A stiffener is wanted that lies across a concert ukulele's thin front plate just above the soundhole, under the end of the fretboard, with an identical one on the back plate: 40,000 a year. Its ends drop into notches in the linings along the rim; taking the plate's glue face as datum, the notch floors lie 3.2 mm away, the notches are 6.2 mm wide with R1 corners, their closed ends are 151.8 mm apart, and the linings' inner faces are about 143 mm apart. Should the neck joint yield, the fretboard's end would press on the middle with about 23 N, lastingly, and the plate must stay light enough to vibrate.

Stiffness for little weight points to spruce, with the grain along the length. The brace is routed from thin board, 5 mm wide and 10 high, and 149.8 long.

As a beam between the linings it sees 23 x 143 / 4 = 820 N mm in the middle. On a 5 x 10 section that is about 10 MPa, without any help from the plate. Towards the ends the moment falls, so the last 30 mm on each side is scalloped down to 3 mm. The stress in the scallop peaks at about 11 MPa.

Each end has a flat land 6 mm long and 3 thick. It rests on about 3.5 mm of lining and leaves 0.2 mm for glue over the notch's floor. The width leaves 0.6 mm of play on each side, enough for placing it by hand. The square ends stop 1 mm short of the notches' ends, clear of the round corners.

CAD program (FreeCAD, mm):

```python
"""Upper brace. Its ends are glued on the floors of the linings' notches."""

import math

import FreeCAD as App
import Part
from FreeCAD import Vector

BRACE_W, BRACE_H, BRACE_END, BRACE_LAND, SCALLOP = 5, 10, 3, 6, 24  # the flat land at each end is glued in the lining
NOTCH_R = 1
NOTCH_X = 75.9  # where the notch for the brace ends, just short of the side


def brace_length():
    """The cross brace ends short of its notches' round corners."""
    return 2 * (NOTCH_X - NOTCH_R)


def brace_half(length, height, end, land, scallop):
    """The right half seen from the side, with the glue face on y = 0 and the end scalloped down to a land."""
    p0 = Vector(0, 0, 0)
    p1 = Vector(length / 2, 0, 0)
    p2 = Vector(length / 2, end, 0)
    p3 = Vector(length / 2 - land, end, 0)
    p4 = Vector(length / 2 - land - scallop, height, 0)
    p5 = Vector(0, height, 0)

    # the scallop runs out tangent to the land
    rise = height - end
    radius = (scallop**2 + rise**2) / (2 * rise)
    half_angle = math.atan2(rise, scallop)
    middle = p3 + Vector(-radius * math.sin(half_angle), radius * (1 - math.cos(half_angle)), 0)

    edges = [
        Part.LineSegment(p0, p1).toShape(),
        Part.LineSegment(p1, p2).toShape(),
        Part.LineSegment(p2, p3).toShape(),
        Part.Arc(p3, middle, p4).toShape(),
        Part.LineSegment(p4, p5).toShape(),
        Part.LineSegment(p5, p0).toShape(),
    ]
    return Part.Face(Part.Wire(edges))


profile = brace_half(brace_length(), BRACE_H, BRACE_END, BRACE_LAND, SCALLOP)
half = profile.translated(Vector(0, 0, -BRACE_W / 2)).extrude(Vector(0, 0, BRACE_W))
brace = half.fuse(half.mirror(Vector(0, 0, 0), Vector(1, 0, 0))).removeSplitter()

result = brace
Part.show(result)
```
